Once the battery is in, this part locks it in the robot; a technician takes it off to change the pack. 300 a year, dry indoor use.

Heights are from the underside of the pack and x from its middle. The pack weighs 4.9 kg and is 154 wide and 93 high. Its rear face is flush with two steel flanges, one on each side, which have M5 threads at x = ±85, heights 53 and 77. A pull handle and a socket for the leads stick out of the rear face between heights 10 and 36; they must stay free, with the leads plugged in. The pack's top should be held down too, through a foam strip 80 long and 12 wide that is squeezed to 2 mm.

If the robot is carried nose up, the pack's whole 48 N pushes against this part.

I keep the strap high on the pack, so handle and leads stay clear. It covers heights 43 to 93, which leaves 7 mm above the socket.

It is 2 mm S235, laser cut, with one bend, and zinc plated. The plate is 184 mm wide and spans both flanges, with two 5.5 mm holes at each end.

With the robot nose up, I take the pack's 48 N at mid-span between screws 170 mm apart: 48 x 170 / 4 = 2,040 N mm. The section, 50 high and 2 thick, has a modulus of 33 mm³, so the stress is about 61 MPa. The pack's flat face spreads the load, so the real figure is lower.

At the top a lip 100 mm wide turns in over the pack by 20 mm. Its underside is at 95, so the foam is squeezed to its 2 mm and the pack can't rattle upward. The plate's corners are rounded, since hands reach past them.

The model, in OpenSCAD:

```openscad
// Battery strap.
// The inside corner under its lip lies on the x axis, 95 above the pack's underside.

$fn = 96;

SILL = 33;  // the pack's underside, above the floor; LIP_Z and STRAP_ZS count from the floor too
FRAME_X = 104;
BATTERY = [154, 215, 93];
BATTERY_SHEET = 2;
BATTERY_LIP = 20;
STRAP_W = 184;
STRAP_H = 52;
STOP_W = 100;
PAD_GAP = 2;
CLEAR_M5 = 5.5;
LIP_Z = SILL + BATTERY[2] + PAD_GAP;
SIDES = [1, -1];  // left, right

STRAP_X = FRAME_X - 19;
STRAP_ZS = [86, 110];
STRAP_SCREWS = [for (s = SIDES, z = STRAP_ZS) [s * STRAP_X, z]];

function arc(c, r, from, to, steps = $fn / 4) =
    [for (i = [0 : steps])
        let (a = from + (to - from) * i / steps)
        c + r * [cos(a), sin(a)]];

module rounded_rectangle(w, l, r) {
    offset(r) square([w - 2 * r, l - 2 * r], center = true);
}

// Upright plate with its screw holes, drawn in x and z
module plate(t) {
    translate([0, t, 0])
        rotate([90, 0, 0])
            linear_extrude(t)
                difference() {
                    translate([0, -(STRAP_H + t) / 2])
                        rounded_rectangle(STRAP_W, STRAP_H - t, 5);
                    for (p = STRAP_SCREWS)
                        translate([p[0], p[1] - LIP_Z])
                            circle(d = CLEAR_M5);
                }
}

// Bent lip, drawn in y and z; the inside radius of its bend is t
module lip(t) {
    rotate([90, 0, 90])
        linear_extrude(STOP_W, center = true)
            polygon(concat(
                [[0, -2 * t], [t, -2 * t]],
                arc([-t, -t], 2 * t, 0, 90),
                [[-BATTERY_LIP, t], [-BATTERY_LIP, 0]],
                arc([-t, -t], t, 90, 0)
            ));
}

module battery_strap() {
    union() {
        plate(BATTERY_SHEET);
        lip(BATTERY_SHEET);
    }
}

battery_strap();
```
